An outdoor 200 A meter socket holds each service cable in an open-fronted, tinned aluminium lug. The cable is laid in from the front. This part then closes the lug and carries the clamping screw.

- The lug is a channel 18 mm wide and 31 mm long (33 mm on two of the six). Heights count from the bottom of its round cable seat; the walls end at 32 mm.
- Each wall has two lengthwise grooves, 1.8 mm deep. At the wall's face they run from 17.6 to 21 mm and from 24.6 to 28 mm. Their roofs rise into the wall at 25 degrees.
- The part slides in by hand from the lug's end, over cables 3.7 to 17.3 mm across.
- The tinned aluminium screw is 9/16-18 UNF, 26 mm long, central and square to the seat. Its thread starts 4.4 mm behind the point, which must reach the seat.
- Crews tighten it to 28 N m in damp outdoor air.
- 360,000 are needed a year.

The screw's thrust, 28 / (0.2 x 0.0143) = 9.8 kN, tries to lift the cap out of the lug. Two hooks a side hold it. Their tops slope at 25 degrees like the groove roofs, so the thrust also pulls the lug's walls inwards.

After rounding, each hook bears over about 1.03 mm: 9,800 / (4 x 31 x 1.03) = 77 MPa, against 165 allowed (0.6 of yield). One hook a side would take 153 MPa, with little left for a cap that sits off centre.

The underside is at 18 mm, just above the largest cable. With the screw on the seat its top is at 26 mm, so 8 mm of thread still engages. The cap's top is level with the walls at 32 mm, which gives 10.3 mm of thread on a 17.3 mm cable.

Play of 0.2 mm a side and 0.4 mm in height lets it slide by hand.

The section is constant, so I extrude it in 6061-T6, saw it at 31 mm and tap it through. Tinned aluminium matches the lug and screw, which avoids corrosion between unlike metals.

CAD program (CadQuery, mm):

```python
"""Lug cap."""

from math import radians, tan
import cadquery as cq

LUG_L = 31
LUG_BORE = 18
LUG_H = 32
HOOK_Z, HOOK_W, HOOK_H, HOOK_ANGLE, HOOK_PLAY = (21, 28), 1.8, 3, 25, 0.2  # two hooks a side
WIRE_D = 14.29


def hooks(x, height):
    """The outline, going up a face at x, of the slanted hooks by which cap and lug hold each other."""
    rise = [(at - LUG_BORE / 2) * tan(radians(HOOK_ANGLE)) for at in (x, x + HOOK_W)]
    return [p for z in HOOK_Z for p in ((x, z - height), (x + HOOK_W, z - height), (x + HOOK_W, z + rise[1]), (x, z + rise[0]))]


x = LUG_BORE / 2 - HOOK_PLAY
half = [*hooks(x, HOOK_H)[1:], (x, LUG_H)]

cap = (
    cq.Workplane("XZ")
    .polyline([*half, *[(-px, pz) for px, pz in reversed(half)]])
    .close()
    .extrude(LUG_L / 2, both=True)
    .edges("|Y")
    .filter(lambda e: abs(e.Center().x) > x + 1 or e.Center().z > LUG_H - 1)
    .fillet(0.4)
    .faces(">Z")
    .workplane(origin=(0, 0, LUG_H))
    .hole(WIRE_D)
)

result = cap
```
